A light plate is needed to close the lower bay of a benchtop sequencer and tie its frame walls together; x is from the centreline, y rearward from the cross beam's middle. Screws pass through to the walls (M3: (±131, −177), (±131, −195), (±117, −232), (±124, 134)), beam (M4: (0, 0), (±124, 0)), mixer housing (3.5 mm: (±58, −161), (±58, −96); its 104 × 149 body hangs through at (0, −134.5)), side panels (3.5 mm: (±150, 47)) and lid sensor (M4: (±24, −229)). On top, M4 screws hold the lid's frame ((±141, −226), (±151, −51), (0, −241)), waist (±148, 127), motor bracket (−66, 33 and 61) and cable mast (127, 30 and 44); 20 mm grommets sit at (122, 66), (80, 99), (−88, 102), foam seals the edge to a cover 338 mm wide inside at y = −35, with its rear wall's inner face at y = 150, the lid may be pushed with 75 N, 392 mm up, and 200 are made yearly.

Most of what this plate does is hold screws in the right places, so it is a flat sheet, laser-cut, then drilled and tapped in a jig. The beam's outer screws clamp it through the sheet to the walls, so the beam's weight doesn't hang on the sheet. That allows 4 mm aluminium at 1.2 kg; the same sheet in steel would weigh 3.4 kg.

The lid's frame, waist, motor bracket and mast screw into M4 threads in the sheet itself, nearly six turns each. The worst pull comes from the lid's frame: 75 N × 392 mm / 175 mm = 168 N, or 84 N on each of two screws. Over about 25 mm² of thread that is 3.4 MPa.

The mixer housing drops through an opening of 105 × 150 mm with 0.5 mm to spare all round. At the sides and rear, the edge stops about 5 mm short of the cover, which leaves room for the foam. Black anodising keeps stray light down.

The part in build123d (millimetres):

```python
"""Deck. The cross beam's middle is at y = 88 here, and z is the height above the bench."""

from build123d import *

UP = (0, 0, 1)
STAND = (Align.CENTER, Align.CENTER, Align.MIN)
CUT = Mode.SUBTRACT
CLEAR = {2: 2.4, 3: 3.4, 4: 4.5}


def pair(*points):
    """The points, and their mirror images on the left."""
    return [(side * x, *rest) for side in (1, -1) for x, *rest in points]


def level(points, z):
    return [(x, y, z) for x, y in points]


def grid(xs, ys):
    return [(x, y) for y in ys for x in xs]


def span(size, middle=0):
    return middle - size / 2, middle + size / 2


def shifted(points, origin):
    return [(x + tuple(origin)[0], y + tuple(origin)[1]) for x, y in points]


SEAM = 53
SIDE_TOP_LUG = (150, 135)
DECK = (254, 258)
WALL_SCREWS = pair((131, -89), (131, -107), (117, -144), (124, 222))
DECK_PLAN = (DECK[0], 143.5, -158, 0, 164, 162.5, 233)
DECK_PORTS = [(122, 154), (80, 187), (-88, 190)]
PORT_D = 20
MAST_SCREWS = grid([127], span(14, 125))
RIM_SCREWS = pair((141, -138), (151, 37))
WAIST_SCREWS = pair((148, 215))
RIM_FRONT_SCREW, SENSOR_SCREWS = (0, -153), pair((24, -141))
BEAM_Y = 88
BEAM_FEET = pair((124, BEAM_Y))
BEAM_SCREWS = [(0, BEAM_Y), *BEAM_FEET]
X_MOTOR = (-85, 135, 288)
X_MOTOR_FEET = grid([-66], span(28, X_MOTOR[1]))
MIXER = Vector(0, -78, 264)
MIXER_W = 98
MIXER_Y = (-36, 99)
MIXER_GAP = 3
SURROUND_SCREWS = pair((58, 5), (58, 70))


def places(points, way=UP):
    return [Plane(p, z_dir=way).location for p in points]


def bosses(points, way, d, length, mode=Mode.ADD):
    with Locations(*places(points, way)):
        Cylinder(d / 2, length, align=STAND, mode=mode)


def holes(points, way, d, depth):
    bosses(points, way, d, depth, CUT)


def slab(xs, ys, zs, r=0, mode=Mode.ADD):
    with BuildSketch(Plane.XY.offset(zs[0])) as plan:
        with Locations((sum(xs) / 2, sum(ys) / 2)):
            Rectangle(abs(xs[1] - xs[0]), abs(ys[1] - ys[0]))
        if r:
            fillet(plan.vertices(), r)
    extrude(plan.sketch, zs[1] - zs[0], mode=mode)


def outline(row, inset=0):
    """The sheet's barrel-shaped plan."""
    z, x0, y0, bow, x1, x2, y2 = row
    x0, y0, x1, x2, y2 = x0 - inset, y0 + inset, x1 - inset, x2 - inset, y2 - inset
    with BuildSketch(Plane.XY.offset(z)) as plan:
        with BuildLine():
            ThreePointArc((-x0, y0), (0, y0 - bow), (x0, y0)) if bow else Line((-x0, y0), (x0, y0))
            ThreePointArc((x0, y0), (x1, SEAM), (x2, y2))
            Line((x2, y2), (-x2, y2))
            ThreePointArc((-x2, y2), (-x1, SEAM), (-x0, y0))
        make_face()
    return plan.sketch.face()


t = DECK[1] - DECK[0]
with BuildPart() as deck:
    extrude(outline(DECK_PLAN), t, dir=UP)
    slab(span(MIXER_W + 2 * MIXER_GAP + 1), (MIXER.Y + MIXER_Y[0] - 7.5, MIXER.Y + MIXER_Y[1] + 7.5), DECK, mode=CUT)
    holes(level(DECK_PORTS, DECK[0]), UP, PORT_D, t)
    holes(level(WALL_SCREWS, DECK[0]), UP, CLEAR[3], t)
    holes(level(shifted(SURROUND_SCREWS, MIXER) + pair(SIDE_TOP_LUG) + SENSOR_SCREWS + BEAM_SCREWS, DECK[0]), UP, CLEAR[4], t)
    holes(level(RIM_SCREWS + WAIST_SCREWS + [RIM_FRONT_SCREW] + X_MOTOR_FEET + MAST_SCREWS, DECK[0]), UP, 4, t)

result = deck.part
```
